A small servo arm stands at the tail of a rover. Its lowest servo, with an upright output, needs a support that reaches back from the frame's rear tube.

Datum: the output's axis at the underside of the servo's ears; x across, y to the rear, z up.
- Servo body: x = -30.3 to 10.1, 20 mm wide, reaching 26.7 mm below the ears. Its lead leaves at the +x end.
- Ear screws: M3, 49.5 x 10 mm apart, centred at x = -10.1, y = 0.
- Frame tube: y = -74 to -34, its top at z = -48. M5 threads at x = -30 and 10, y = -54, with seats at z = -47.
- Load: 1.0 N m of tipping, with the arm stretched and carrying its probe.
- The arm's tip should not nod visibly.
- Wet air; 20 a year.

The servo's ears lie behind the tube and 48 mm above it, so the natural form is a Z: a foot on the tube, a wall, and a shelf running back under the ears. I cut it by laser from 4 mm steel and bend it twice, with 4 mm inside the bends. Steel is three times as stiff as aluminium at the same thickness, and nodding at this root is magnified at the arm's tip.

2 mm sheet would be too soft. Between the servo and the foot's screws 1.0 N m bends some 85 mm of sheet, 64 mm wide, and in 2 mm would turn the servo by 1000 x 85 / (210,000 x 42.7) = 0.0095 rad. At the tip of the stretched arm, 290 mm out, that is a visible nod of 2.8 mm. 4 mm is eight times as stiff, and leaves 0.3 mm at the tip. The ear screws have to pass 2.5 mm of ear, 4 mm of sheet and a 4 mm nut, 10.5 mm in all, so I ask the arm's designer for M3 x 12 here in place of M3 x 10.

The part is 64 mm wide. The shelf has a 41 x 20.6 mm window for the servo's body, a notch for its lead and four 3.4 mm holes. Beside window and holes 16.2 mm of sheet are left. If that strip took the whole 1.0 N m it would see 23 MPa, well under the steel's 235.

The wall stands at y = -37, so the foot stays above the tube, resting on the screws' seats, and 25 mm stay free in front of the servo. Two 5.5 mm holes take the frame's screws. Their edges lie 8 mm from the bend, twice the sheet's thickness, so that bending doesn't pull them out of round. Powder coating keeps off rust.

The model, in build123d:

```python
"""Arm stand. The base servo's ears lie on z = 0."""

from build123d import *

SIDES = (1, -1)
SHEET, BEND_R = 4, 4  # in 2 mm the arm's tip would nod visibly
CLEAR = {2.5: 2.7, 3: 3.4, 4: 4.5, 5: 5.5, 6: 6.6, 8: 8.4}  # clearance holes
RIVET_NUT_HEAD_H = 1
RAIL_TOP = 295
REAR_TUBE_Y = 330
SERVO_ENDS = (-30.3, 10.1)
SERVO_W = 20
SERVO_MID = sum(SERVO_ENDS) / 2
SERVO_HOLES = [(SERVO_MID + end * 49.5 / 2, side * 5) for end in SIDES for side in SIDES]
SERVO_WINDOW = (SERVO_ENDS[1] - SERVO_ENDS[0] + 0.6, SERVO_W + 0.6)
ARM_Y = 384
ARM_Z = 343
ARM_STAND_ENDS, ARM_STAND_WALL_Y, ARM_STAND_BOLTS = (-42, 22), -37, (-30, 10)


def rod(d, z0, z1, at=(0, 0)):
    return Solid.make_cylinder(d / 2, abs(z1 - z0), Plane((*at, min(z0, z1))))


def slab(width, length, radius, z0, z1, at=(0, 0)):
    with BuildPart() as body:
        with BuildSketch(Plane.XY.offset(z0)):
            with Locations(at):
                RectangleRounded(width, length, radius)
        extrude(amount=z1 - z0)
    return body.part


def bent_section(*corners, thickness=SHEET, radius=BEND_R):
    """The section of a strip whose middle runs through the corners."""
    with BuildLine(mode=Mode.PRIVATE) as middle:
        FilletPolyline(*corners, radius=radius + thickness / 2)
    left, right = (middle.wire().offset_2d(thickness / 2, side=side, closed=False) for side in (Side.LEFT, Side.RIGHT))
    ends = [Edge.make_line(left @ t, min((right @ 0, right @ 1), key=lambda p: (p - left @ t).length)) for t in (0, 1)]
    face = Face(Wire([*left.edges(), *right.edges(), *ends]))
    return face if face.normal_at().Z > 0 else -face


def servo_seat(z0):
    """What a plate loses for a servo: the window, the notch for its lead and four holes."""
    with BuildPart() as seat:
        add(slab(*SERVO_WINDOW, 0.5, z0 - SHEET, z0, (SERVO_MID, 0)))
        add(slab(4, 3, 0.5, z0 - SHEET, z0, (SERVO_ENDS[1], 0)))
        add([rod(CLEAR[3], z0 - SHEET, z0, at) for at in SERVO_HOLES])
    return seat.part


foot_z, bolt_y = RAIL_TOP + RIVET_NUT_HEAD_H + SHEET / 2 - ARM_Z, REAR_TUBE_Y - ARM_Y
with BuildPart() as stand:
    with BuildSketch(Plane.YZ.offset(ARM_STAND_ENDS[0])):
        add(bent_section((bolt_y - 12, foot_z), (ARM_STAND_WALL_Y, foot_z), (ARM_STAND_WALL_Y, -SHEET / 2), (SERVO_W / 2 + 7, -SHEET / 2)))
    extrude(amount=ARM_STAND_ENDS[1] - ARM_STAND_ENDS[0])
    ends = stand.edges().filter_by(Axis.Z).group_by(Axis.Y)
    fillet(ends[0] + ends[-1], 5)
    add(servo_seat(0), mode=Mode.SUBTRACT)
    with Locations(*[(x, bolt_y) for x in ARM_STAND_BOLTS]):
        Hole(CLEAR[5] / 2)

result = stand.part
```
